- Two of these stand on a moving table's base plate and carry the plate that holds the work.
- Height from the base plate's top to the upper plate's underside: 84.5.
- Each stands across the travel, 124 from the table's middle. Both plates have countersunk holes for M5 at ±60 along it.
- Clamp cylinders hang from the upper plate at both ends; their near faces are at ±93 along the wall.
- The drive can push the table with 200 N, square to the wall's face. The work weighs up to 80 N.
- The upper plate should not shift by more than 0.05 mm under that push.
- Factory air, no coolant. 600 a year.

The push comes square to the face, so thickness decides. I take a plain plate 156 long and 10 thick, in 6061-T6. Each wall then has I = 156 x 10³ / 12 = 13,000 mm⁴. With the tops free to tilt, two walls give 200 x 84.5³ / (3 x 69,000 x 26,000) = 0.02 mm, inside the limit. The screwed joints will add a little.

The length leaves 15 to the clamp cylinder at each end. Ten millimetres also leaves 2.5 of metal each side of an M5 thread, so two threads 12 deep go straight into each edge and no flanges are needed.

Both edges are milled, because their distance sets the work's height and their parallelism its level. The threads are drilled in a jig, and the wall is anodised.

CAD program (build123d, mm):

```python
"""Fixture wall. z = 0 is the base plate's underside, 10 below the wall's lower edge."""

from build123d import *

Z = Vector(0, 0, 1)
CUT = Mode.SUBTRACT


def pm(half, middle=0):
    return (middle - half, middle + half)


def grid(xs, ys, zs):
    """Every point with one of these x, y and z."""
    xs, ys, zs = (v if hasattr(v, "__iter__") else (v,) for v in (xs, ys, zs))
    return [Vector(x, y, z) for x in xs for y in ys for z in zs]


PITCH = {3: 0.5, 4: 0.7, 5: 0.8, 6: 1, 8: 1.25, 10: 1, 12: 1.75}
SHELL = 2
DECK_Z = 196
PAD_T = 2.5
BED_T = 8
SEAT_H = 44
BED_Z = DECK_Z - SHELL + PAD_T + BED_T
TABLE_Z = BED_Z + SEAT_H
FIXTURE_T = 10
TOP_Z = 343 - TABLE_Z
WALL_X = 78
WALL_SCREW_X = pm(60)


def aim(at, way, x=None):
    return Location(Plane(origin=at, x_dir=x, z_dir=way))


def block(xs, ys, zs, mode=Mode.ADD, r=0, about=Axis.Z):
    """A box between these limits; r rounds its edges along one axis."""
    (x0, x1), (y0, y1), (z0, z1) = sorted(xs), sorted(ys), sorted(zs)
    box = Solid.make_box(x1 - x0, y1 - y0, z1 - z0, Plane((x0, y0, z0)))
    add(box.fillet(r, box.edges().filter_by(about)) if r else box, mode=mode)


def boss(d, points, way, length, mode=Mode.ADD):
    with Locations(*[aim(p, way) for p in points]):
        Cylinder(d / 2, length, align=(Align.CENTER, Align.CENTER, Align.MIN), mode=mode)


def drill(d, points, way, depth):
    boss(d, points, way, depth, CUT)


def tap(m, points, way, depth):
    """Blind threads, drilled three pitches deeper."""
    drill(round(m - PITCH[m], 1), points, way, depth + 3 * PITCH[m])
    drill(m, points, way, depth)


with BuildPart() as wall:
    block(pm(WALL_X), pm(5), (FIXTURE_T, TOP_Z))
    tap(5, grid(WALL_SCREW_X, 0, FIXTURE_T), Z, 12)
    tap(5, grid(WALL_SCREW_X, 0, TOP_Z), -Z, 12)

result = wall.part
```
